This part hangs a live welding torch from a robot's shock sensor and insulates one from the other. Depths count down from its top, angles from the front.

- Sensor nose: metal, 39.9 mm across, 22 mm deep; M5 threads at depth 11, at 135° and 225°.
- Power block: brass, at welding voltage, 35.96 mm across, from 35 to 92 mm. It has an M5 thread in front at 52 mm, for a PEEK screw, and in its lower face a 4 mm dowel 13 mm to one side.
- Welding cable: live, sheathed, 18 mm across. It comes down through the nose's 28 mm bore, and its 19 mm hexagon stands on the block, from 29 to 35 mm.
- The torch neck, 18 mm across with its sleeve, leaves downward.
- Two M4 screws in the block at 85 mm, 13 mm either side of the axis, must be reachable from the side opposite the dowel.
- A touch of 30 N acts 305 mm down. The block must not shift.
- Hot, with spatter. 1,000 a year.

Insulation comes first, so the holder is turned from phenolic laminate, which stands heat and machines well. Sensor and block sit in one stepped bore, 40 mm then 36 mm, with 13 mm between the two metals and 7 mm from the nose down to the cable's hexagon.

A plain sliding fit would let the torch rock. The wall is therefore slit 1.5 mm wide along its whole back, and two M4 cross screws draw it shut on the block. At least 2.8 mm of laminate remains between their seats and the live bore. The front screw enters live brass, so it must be of PEEK: a steel one would bring the welding voltage outside.

Left open, the slit and the two side holes would let spatter in, and in the slit only 5 mm of air would part the steel cross screws from the block. Once all screws are tight, the slit is therefore filled over its whole length, from the block outward, with heat-resistant silicone. This is a two-part, neutral-curing kind, which sets at depth without air and spares the brass. A plug of 9 mm silicone cord, 8 mm long, is pressed into each 8 mm side hole down to the screw's head; it is drawn out to reach the screw. To take the holder off the block, the silicone in the slit must be cut.

The touch makes about 9 N m at the top. On a section 58 mm outside and 40 mm inside that is under 1 MPa.

The body is 62 mm across at the top, where the screws need depth, and 46 mm below. A 25 mm floor has an 18.5 mm hole for the neck and a reamed one for the dowel, which sets the angle. Two 8 mm side holes reach the block's screws.

The part in CadQuery (millimetres):

```python
"""Torch holder, drawn upside down: z is the depth below its top, and x points to the front."""

import cadquery as cq

FLANGE_Z = -135  # wrist centre to the tool flange
CLEAR = {3: 3.4, 4: 4.5, 5: 5.5, 6: 6.6, 8: 9, 10: 11}
MOUNT_T = 12
SENSOR_Z, SENSOR_L, SENSOR_NOSE = FLANGE_Z - MOUNT_T, 86, 40
HOLDER_Z, HOLDER_D, HOLDER_L = -211, 62, 117
HOLDER_SCREWS = [(11, 135), (11, 225), (52, 0)]  # below the holder's top, and round it
BLOCK_Z, BLOCK_D, BLOCK_L = -246, 36, 57
PINCH_Z = -296
PINCH_X = 13
PINCH_SEAT = 6
GRIP_Z, GRIP_X, GRIP_SEAT, GRIP_SLIT = (38, 52), -25, 8.5, 1.5  # the holder is slit along its back, and two screws draw it shut on the block
BLOCK_KEY, BLOCK_KEY_AT = 4, (0, -13)  # a dowel in the block's foot
NECK_SLEEVE_D = 18

HOLDER_FLOOR = HOLDER_Z - BLOCK_Z + BLOCK_L
NOSE_FLOOR = HOLDER_Z - SENSOR_Z + SENSOR_L + 1
EDGE = 1

holder_r, nose_r, block_r = HOLDER_D / 2, SENSOR_NOSE / 2, BLOCK_D / 2
neck_r = (NECK_SLEEVE_D + 0.5) / 2

# Turned body, with every edge chamfered
body = (
    cq.Workplane("XZ")
    .polyline([
        # outside
        (holder_r - EDGE, 0),
        (holder_r, EDGE),
        (holder_r, 61 - EDGE),
        (holder_r - EDGE, 61),
        (23, 61),
        (23, 106),
        (18, HOLDER_L - EDGE),
        (18 - EDGE, HOLDER_L),
        # bore
        (neck_r + EDGE, HOLDER_L),
        (neck_r, HOLDER_L - EDGE),
        (neck_r, HOLDER_FLOOR + EDGE),
        (neck_r + EDGE, HOLDER_FLOOR),
        (block_r, HOLDER_FLOOR),
        (block_r, NOSE_FLOOR + EDGE),
        (block_r + EDGE, NOSE_FLOOR),
        (nose_r, NOSE_FLOOR),
        (nose_r, EDGE),
        (nose_r + EDGE, 0),
    ])
    .close()
    .revolve(360, (0, 0, 0), (0, 1, 0))
)

# Flutes
flutes = cq.Workplane("XY").polarArray((HOLDER_D + 8) / 2, 22.5, 360, 8).circle(6).extrude(44)
body = body.cut(flutes)

# Screws and their seats
seat_x = holder_r - 1
for z, angle in HOLDER_SCREWS:
    seat = cq.Workplane("YZ", origin=(seat_x, 0, z)).circle(5).extrude(2)
    screw = cq.Workplane("YZ", origin=(seat_x - 16, 0, z)).circle(CLEAR[5] / 2).extrude(16)
    for tool in (seat, screw):
        body = body.cut(tool.rotate((0, 0, 0), (0, 0, 1), angle))

# Ways to the clamp screws, closed with silicone plugs at assembly
pinch_z = HOLDER_Z - PINCH_Z
ways = (
    cq.Workplane("XZ", origin=(0, PINCH_SEAT + 17, 0))
    .pushPoints([(-PINCH_X, pinch_z), (PINCH_X, pinch_z)])
    .circle(4)
    .extrude(17.5)
)
body = body.cut(ways)

# Grip screws, with seats for their heads and nuts
grip_spots = [(GRIP_X, z) for z in GRIP_Z]
for y, d, depth in [
    (GRIP_SEAT + 17, 12, 17),
    (-GRIP_SEAT, 12, 17),
    (GRIP_SEAT, CLEAR[4], 2 * GRIP_SEAT),
]:
    body = body.cut(
        cq.Workplane("XZ", origin=(0, y, 0)).pushPoints(grip_spots).circle(d / 2).extrude(depth)
    )

# Key
key = (
    cq.Workplane("XY", origin=(*BLOCK_KEY_AT, HOLDER_FLOOR))
    .circle((BLOCK_KEY + 0.02) / 2)
    .extrude(HOLDER_L - HOLDER_FLOOR)
)
body = body.cut(key)

# Slit, filled with silicone once all screws are tight
slit = (
    cq.Workplane("XY")
    .box(HOLDER_D, GRIP_SLIT, HOLDER_L + 2, centered=(False, True, False))
    .translate((-6 - HOLDER_D, 0, -1))
)
result = body.cut(slit)
```
